When a robot turns on its base, a loop of cables rolls along the inside of a steel drum, up to 90 degrees a second and 185 degrees each way. Over years of three-shift work the loop would chafe on bare steel. The drum's front half has an inside radius of 422 mm, spans just under 180 degrees and is 415 high, in 3 mm sheet that may be pierced anywhere above its seat. That seat fills the lowest 32 mm inside. The cable bundle is 50 thick and normally runs at a radius of 330. The loop's lower run lies still, 25 to 75 above the drum's lower edge. Its upper run turns with the robot, at 319 to 369, and so does the clamp at its end, which reaches out to radius 395. So the space inside radius 400 must stay free. Nothing hard or sharp may face the cables. The hall warms by up to 30 degrees, and 400 drums are built a year.

Cables slide well on acetal, which also wears slowly. A sheet 15 mm thick is cut by laser to 360 x 1,230 mm and bent hot over a form to the drum's radius. This avoids a mould for so large a part.

The liner covers 170 degrees and starts 2 mm above the drum's seat. Its inner face lies at radius 407, 52 mm outside the bundle's usual path. At 360 mm high it ends 394 mm above the drum's lower edge, 25 mm above the loop's upper run, which is the one that moves. A liner 280 mm high would end 5 mm below that run, which would then rub on bare steel.

Four M6 screws come from outside, through the steel into threads in the liner. A screw 16 long passes 3 mm of steel and ends 2 mm short of the inner face, so no metal meets the cables. The upper two screws sit 274 mm above the drum's lower edge, below the upper run. The loop passes over the liner's ends, and square edges there would chafe it. So the liner's corners and inner edges are rounded to 5 mm, and the mouths of the threads are countersunk 1 mm deep.

Acetal grows more than steel: about 3.5 mm between the end screws over 30 degrees. Round 6.6 mm holes in the drum would give way by only 0.6 mm of that. The other 2.9 mm would strain screws and drum: held back, the liner would push with up to 38 kN, or 19 kN on each end screw, whose thread in acetal bears about 5 kN. So the drum's designer is asked, before the drum is made, to turn its two holes at one end into slots, 6.6 x 14 mm along the curve, with the screws in their middle. There the screws can move 4 mm either way. This joint must still be tested warm.

The model shows the liner alone, without the drum and its slots.

The model, in FreeCAD:

```python
"""Drum liner. The drum's axis is the z axis, and its lower edge lies at z = 112."""

import math
import FreeCAD as App
import Part
from FreeCAD import Vector


def polar(r, angle, z=0):
    return Vector(r * math.cos(math.radians(angle)), r * math.sin(math.radians(angle)), z)


def grid(us, vs):
    return [(u, v) for u in us for v in vs]


DRUM_RADIUS = 422


def sector(inner, outer, start, end, z):
    middle = (start + end) / 2
    edges = [
        Part.Arc(*(polar(outer, a, z) for a in (start, middle, end))).toShape(),
        Part.LineSegment(polar(outer, end, z), polar(inner, end, z)).toShape(),
        Part.Arc(*(polar(inner, a, z) for a in (end, middle, start))).toShape(),
        Part.LineSegment(polar(inner, start, z), polar(outer, start, z)).toShape(),
    ]
    return Part.Face(Part.Wire(edges))


LINER_SHEET, LINER_SPAN, LINER_BOTTOM, LINER_HEIGHT = 15, 170, 146, 360  # sliding liner where the cable loop rolls along the drum
LINER_EDGE, LINER_SINK = 5, 1  # radius of its corners and inner edges; depth of the countersinks at the threads' mouths
LINER_SCREWS = grid((-80, 80), (LINER_BOTTOM + 40, LINER_BOTTOM + 240))  # angle, height; all lie below the loop's upper run
LINER_TAP = 6

liner = sector(DRUM_RADIUS - LINER_SHEET, DRUM_RADIUS, -LINER_SPAN / 2, LINER_SPAN / 2, LINER_BOTTOM).extrude(Vector(0, 0, LINER_HEIGHT))
edges = [e for e in liner.Edges if any(math.hypot(v.X, v.Y) < DRUM_RADIUS - 1 for v in e.Vertexes)]  # all but those that lie on the drum
liner = liner.makeFillet(LINER_EDGE, edges)

tools = []
for angle, z in LINER_SCREWS:
    outward = polar(1, angle)
    tools.append(Part.makeCylinder(LINER_TAP / 2, LINER_SHEET + 1.5, polar(DRUM_RADIUS - LINER_SHEET - 1, angle, z), outward))
    # 90 degree countersinks in the inner face
    mouth = LINER_TAP / 2 + LINER_SINK
    tools.append(Part.makeCone(mouth + 0.5, 0, mouth + 0.5, polar(DRUM_RADIUS - LINER_SHEET - 0.5, angle, z), outward))

for tool in tools:
    liner = liner.cut(tool)

result = liner
Part.show(result)
```
